- Three of these hold a brake's fixed plate at a set distance from its magnet, and guide the armature between them.
- Datum: the magnet's pole face. Spacer axes lie on a 95 mm circle round the shaft.
- Stack between magnet and plate: air gap 0.2 mm, armature 4.8 mm, lined disc 5.0 mm. The armature and the disc each vary by 0.01 mm; the gap may vary by 0.03 mm.
- An M4 screw passes through each spacer and clamps it.
- The lined disc turns next to it, 86 mm across.
- The armature slides 0.2 mm along the spacers and leans on them with about 40 N each when the brake holds.
- Dry, with some lining dust. 18,000 a year.

Length is the size that matters: 0.2 + 4.8 + 5.0 = 10.0 mm. Armature and disc already use 0.02 of the permitted 0.03 mm, so the spacer gets 0.01 mm. Turning alone won't hold that reliably, so both ends are ground.

The rest is a plain tube. Its 4.3 mm bore passes the M4 screw. The outside is 7 mm, which leaves 1 mm to the disc's rim at 43 mm radius and a wall of 1.35 mm for the screw's clamping force. The sliding armature bears on the full round, so the spacer needs no particular angle at assembly.

Free-cutting steel suits a small part that comes off bar in large numbers, and 40 N of side load asks little of it. All edges are broken by 0.2 mm, so that no burr holds the end faces off their seats.

CAD program (build123d, mm):

```python
"""Brake spacer."""

from math import hypot
from build123d import *

BRAKE_GAP = 0.2
ARMATURE_T = 4.8
LINED_T = 5  # over both linings and their glue, ground after bonding; this, the armature and the spacers each hold 0.01, so the gap is 0.17 to 0.23
SPACER_D = 7
SPACER_BORE = 4.3
SPACER_L = BRAKE_GAP + ARMATURE_T + LINED_T


def outline(points, plane=Plane.XY):
    """A closed sketch through (u, v) points; a third number rounds that corner."""
    with BuildSketch(plane) as sketch:
        Polygon(*[p[:2] for p in points], align=None)
        for radius in sorted({p[2] for p in points if len(p) == 3}):
            fillet([v for v in sketch.vertices() if any(p[2:] == (radius,) and hypot(v.X - p[0], v.Y - p[1]) < 1e-4 for p in points)], radius)
    return sketch.sketch


def half_section(points):
    """The same through (radius, z) points, for a revolve about Z."""
    return outline(points, Plane.XZ)


def ring_section(bore, outside, length, edge):
    """Half section of a ring that stands on z = 0, with all edges broken."""
    a, b = bore / 2, outside / 2
    return half_section([(a + edge, 0), (b - edge, 0), (b, edge), (b, length - edge), (b - edge, length), (a + edge, length), (a, length - edge), (a, edge)])


with BuildPart() as spacer:
    revolve(ring_section(SPACER_BORE, SPACER_D, SPACER_L, 0.2), Axis.Z)

result = spacer.part
```
